A player's hand tightens a cymbal tilter with this lever, then parks it out of the way. It drops over a steel ring with 18 teeth, 14.4 mm across the tips, 12.4 mm across the roots and 7 mm high. From the ring's top a shoulder screw rises through it, 8 mm thick and 20 mm long under a head 13 mm across. A spring 11 mm across, 17 mm long as fitted, sits under that head and must push the lever back onto the ring. The hand gives up to 80 N at 60 mm from the axis. Sweat and knocks are normal. We need 6,000 a year.

To park, the lever must lift clear of the teeth. Its socket is 6.5 mm deep, and a shelf in the hub meets the screw's head after 7 mm of lift. The grip can then be turned in steps of 20 degrees.

The hub is 20 mm across and 28 mm high, with a 3 mm web between socket and spring. At 4.8 N m the 18 teeth share about 720 N, some 40 N each, so a moulded socket with 0.35 mm of play is enough.

The blade reaches 67 mm from the axis and rises toward its tip, which leaves room for fingers beneath. It is a channel open below, with 2.2 mm walls for even cooling. Beside the hub, 80 N at 50 mm bends it to about 24 MPa. Nylon with 30 % glass carries that, needs no finish, and comes from a two-half mould with cores for socket and well.

The part in FreeCAD (millimetres):

```python
"""Lever grip."""

from math import atan2, cos, radians, sin, sqrt, tan

import FreeCAD as App
import Part
from FreeCAD import Vector

DRAFT = 1
SPLINES = 18
SPLINE_D = 14.4
SPLINE_ROOT = 12.4
SPLINE_PLAY = 0.35
GRIP_D, GRIP_H, GRIP_PART, LEVER_L, BLADE_ROOT_T, BLADE_TIP_T, BLADE_WALL = 20, 28, 24, 67, 9, 6.5, 2.2
BLADE_ROOT, BLADE_TIP, BULGE_X, BULGE_D, BLADE_BLEND = (10.5, 27), (22.5, 32), -25, 11, 6
GRIP_SOCKET, GRIP_SKIRT, GRIP_WEB, PULL = 6.5, 1.2, 3, 7
SHOULDER_D = 8
SHOULDER_L = 20
BUTTON_D = 13
LEVER_SPRING_D = 11


def turned(points):
    points = [Vector(x, 0, z) for x, z in points]
    face = Part.Face(Part.makePolygon(points + points[:1]))
    return face.revolve(Vector(0, 0, 0), Vector(0, 0, 1), 360)


def core_pin(d, length, draft=DRAFT):
    """A tapered core along -z, d across at its tip."""
    return turned([(0, -length), (d / 2, -length), (d / 2 + length * tan(radians(draft)), 0), (0, 0)])


def outline(plan, z):
    """A closed wire at height z; two points make a line, three an arc."""
    edges = []
    for points in plan:
        points = [p + Vector(0, 0, z) for p in points]
        curve = Part.Arc(*points) if len(points) == 3 else Part.LineSegment(*points)
        edges.append(curve.toShape())
    return Part.Wire(edges)


def splines(play=0):
    """The outline of the teeth that join ring and grip."""
    tooth = [(SPLINE_ROOT, -0.36), (SPLINE_D, -0.14), (SPLINE_D, 0.14), (SPLINE_ROOT, 0.36)]
    points = []
    for i in range(SPLINES):
        for d, turn in tooth:
            angle = radians((i + turn) * 360 / SPLINES)
            points.append(Vector((d / 2 + play) * cos(angle), (d / 2 + play) * sin(angle), 0))
    return points


def socket_plan(draft):
    """The teeth drawn in by draft, with round corners at their roots."""
    points = splines(SPLINE_PLAY)
    normals = [
        Vector(p.y - q.y, q.x - p.x, 0).normalize()
        for p, q in zip(points, points[1:] + points[:1])
    ]
    corners = []
    for p, before, after in zip(points, normals[-1:] + normals[:-1], normals):
        middle = (before + after).normalize()
        if before.cross(after).z > 0:
            corners.append((p + middle * (draft / middle.dot(after)),))
        else:
            corners.append((p + before * draft, p + middle * draft, p + after * draft))
    plan = []
    for corner, following in zip(corners, corners[1:] + corners[:1]):
        if len(corner) == 3:
            plan.append(corner)
        plan.append((corner[-1], following[0]))
    return plan


def blade_plan(inset, draft=0):
    """The blade from the hub's axis to its tip, drawn in by draft."""
    root, tip = BLADE_ROOT_T / 2 - inset, BLADE_TIP_T / 2 - inset
    x1 = inset - LEVER_L
    slope = atan2(root - tip, -x1)
    along = Vector(cos(slope), sin(slope), 0)
    across = Vector(-sin(slope), cos(slope), 0)
    flank = root * cos(slope) - draft

    def blend(x, r, fillet, way):
        """The arc from a circle on the x axis to the flank."""
        center = Vector(x, 0, 0)
        up = flank + fillet - center.dot(across)
        middle = center + across * up + along * (way * sqrt((r + fillet) ** 2 - up ** 2))
        start = center + (middle - center) * (r / (r + fillet))
        end = middle - across * fillet
        return start, middle + (start + end - middle * 2).normalize() * fillet, end

    bulge_r = BULGE_D / 2 - inset - draft
    front = blend(BULGE_X, bulge_r, 8 + inset + draft, 1)
    back = blend(BULGE_X, bulge_r, 8 + inset + draft, -1)

    tip_r = 0.75 * tip - draft
    x = x1 + draft + tip_r
    middle = Vector(x, (flank - tip_r + x * sin(slope)) / cos(slope), 0)
    corner = (
        middle + across * tip_r,
        middle + (across + Vector(-1, 0, 0)).normalize() * tip_r,
        middle + Vector(-tip_r, 0, 0),
    )

    if inset:
        half = [(Vector(0, flank / cos(slope), 0), front[2])]
    else:  # the blade blends into the hub
        hub_r = GRIP_D / 2 - 0.6 - draft
        neck = blend(0, hub_r, BLADE_BLEND + draft, -1)
        start = Vector(0, hub_r, 0)
        half = [
            (start, (start + neck[0]).normalize() * hub_r, neck[0]),
            neck,
            (neck[2], front[2]),
        ]
    half += [
        front[::-1],
        (front[0], Vector(BULGE_X, bulge_r, 0), back[0]),
        back,
        (back[2], corner[0]),
        corner,
    ]
    other = [tuple(Vector(p.x, -p.y, 0) for p in reversed(points)) for points in reversed(half)]
    return half + [(half[-1][-1], other[0][0])] + other + [(other[-1][-1], half[0][0])]


def side(drop):
    points = [
        Vector(0, -GRIP_D, BLADE_ROOT[0]),
        Vector(0, -GRIP_D, BLADE_ROOT[1] - drop),
        Vector(-LEVER_L - 1, -GRIP_D, BLADE_TIP[1] - drop),
        Vector(-LEVER_L - 1, -GRIP_D, BLADE_TIP[0]),
    ]
    return Part.Face(Part.makePolygon(points + points[:1])).extrude(Vector(0, 2 * GRIP_D, 0))


height = BLADE_TIP[1] - BLADE_ROOT[0]
channel = Part.makeLoft([
    outline(blade_plan(BLADE_WALL), BLADE_ROOT[0]),
    outline(blade_plan(BLADE_WALL, height * tan(radians(DRAFT / 2))), BLADE_TIP[1]),
], True, True).common(side(BLADE_WALL))

# widest at the parting plane, drafted both ways
height = GRIP_PART - BLADE_ROOT[0]
narrow = blade_plan(0, height * tan(radians(DRAFT)))
blade = Part.makeLoft([
    outline(narrow, GRIP_PART - height),
    outline(blade_plan(0), GRIP_PART),
    outline(narrow, GRIP_PART + height),
], True, True).common(side(0)).cut(channel)

r = GRIP_D / 2
hub = turned([
    (0, 0),
    (r - 0.8, 0),
    (r - 0.4, 0.4),
    (r, GRIP_PART),
    (r - 0.1, GRIP_H - 1.5),
    (r - 1.6, GRIP_H),
    (0, GRIP_H),
])

# the socket starts inside the skirt, which is wider than the teeth
socket = Part.makeLoft([
    outline(socket_plan(z * tan(radians(DRAFT / 2))), z) for z in (GRIP_SKIRT / 2, GRIP_SOCKET)
], True, True)
skirt = core_pin(SPLINE_D + 2 * SPLINE_PLAY + 0.1, GRIP_SKIRT).rotated(Vector(0, 0, 0), Vector(1, 0, 0), 180)
button = core_pin(BUTTON_D + 0.4, GRIP_H - GRIP_SOCKET - SHOULDER_L + PULL, DRAFT / 2)
spring = core_pin(LEVER_SPRING_D + 0.5, GRIP_H - GRIP_SOCKET - GRIP_WEB, DRAFT / 2)

grip = (
    blade.fuse(hub)
    .cut(socket)
    .cut(skirt)
    .cut(button.translated(Vector(0, 0, GRIP_H)))
    .cut(spring.translated(Vector(0, 0, GRIP_H)))
    .cut(Part.makeCylinder(SHOULDER_D / 2 + 0.15, GRIP_H))
)

result = grip
Part.show(result)
```
